Dust must not escape along the hinged edge of a blast cabinet's lid. The only place for a seal is the flat of the hinge's moving leaf, 10.5 mm wide and 1,216 mm long; with the lid shut, a painted flange lies parallel to it at 2.7 mm. Seals down the lid's sides end against this one, with their outer edges 607 mm from the middle. The chamber runs up to 250 Pa below room pressure. The lid is opened many times a day and should close without effort. Make 3,000 a year.

A 2.7 mm gap that varies with folding and paint wants something soft and fairly thick. I use self-adhesive soft foam, 4 mm thick, which is squeezed by a third: (4 − 2.7) / 4 = 32%. Thicker foam would only load the hinge more.

The strip is 10 mm wide, so it stays on the leaf and clear of the knuckles. It is 1,214 mm long, which brings its ends flush with the outer edges of the side seals, so there is no open corner. At roughly 4 kPa it pushes back with about 0.004 × 1,214 × 10 = 49 N, and so close to the hinge that hardly shows at the lid's front.

A plain rectangle is cut on a steel-rule die and needs no other tool.

The part in build123d (millimetres):

```python
"""Lid seal top. Lies on the hinge's leaf."""

from math import radians, sin, tan
from build123d import *

WIDTH = 1220
FOAM = 5
PIANO = dict(length=1216, width=14, sheet=1, radius=3, knuckles=39)
SEAL_TOP_WIDTH = 10


def sind(angle):
    return sin(radians(angle))


def tand(angle):
    return tan(radians(angle))


def spot(place, x=0, y=0, z=0):
    """A point of a placed piece, in the product."""
    return (place * Pos(x, y, z)).position


def way(place, x=0, y=0, z=1):
    """A direction of a placed piece, in the product."""
    return spot(place, x, y, z) - spot(place)


def contour(corners):
    """A closed wire through corners (x, y) or (x, y, radius)."""
    points, runs = [Vector(c[0], c[1]) for c in corners], []
    for k, (corner, point) in enumerate(zip(corners, points)):
        back, on = (points[k - 1] - point).normalized(), (points[(k + 1) % len(points)] - point).normalized()
        radius, half = corner[2] if len(corner) > 2 else 0, back.get_angle(on) / 2
        crown = point + (back + on).normalized() * (radius / sind(half) - radius) if radius else None
        runs.append((point + back * (radius / tand(half)), crown, point + on * (radius / tand(half))))
    edges = []
    for k, (start, crown, end) in enumerate(runs):
        if (start - runs[k - 1][2]).length > 1e-5:
            edges.append(Edge.make_line(runs[k - 1][2], start))
        if crown is not None:
            edges.append(Edge.make_three_point_arc(start, crown, end))
    return Wire(edges)


def oblong(width, height, radius=0, at=(0, 0)):
    return [(at[0] + a * width / 2, at[1] + b * height / 2, *([radius] if radius else [])) for a, b in ((-1, -1), (1, -1), (1, 1), (-1, 1))]


def pad(corners, start, end, at=Location(), mode=Mode.ADD, taper=0):
    """Extrudes an outline between two heights."""
    with BuildSketch(Plane(at).offset(start)) as sketch:
        add(Face(contour(corners)))
    return extrude(sketch.sketch, amount=abs(end - start), dir=way(at) * (end - start), taper=taper, mode=mode)


def pocket(corners, start, end, at=Location(), taper=0):
    return pad(corners, start, end, at, Mode.SUBTRACT, taper)


width = WIDTH - 6
height = SEAL_TOP_WIDTH
thick = FOAM - PIANO["sheet"]
radius = 0
opening = None

with BuildPart() as sheet:
    pad(oblong(width, height, radius), 0, thick)
    if opening:
        pocket(oblong(*opening), 0, thick)

result = sheet.part
```
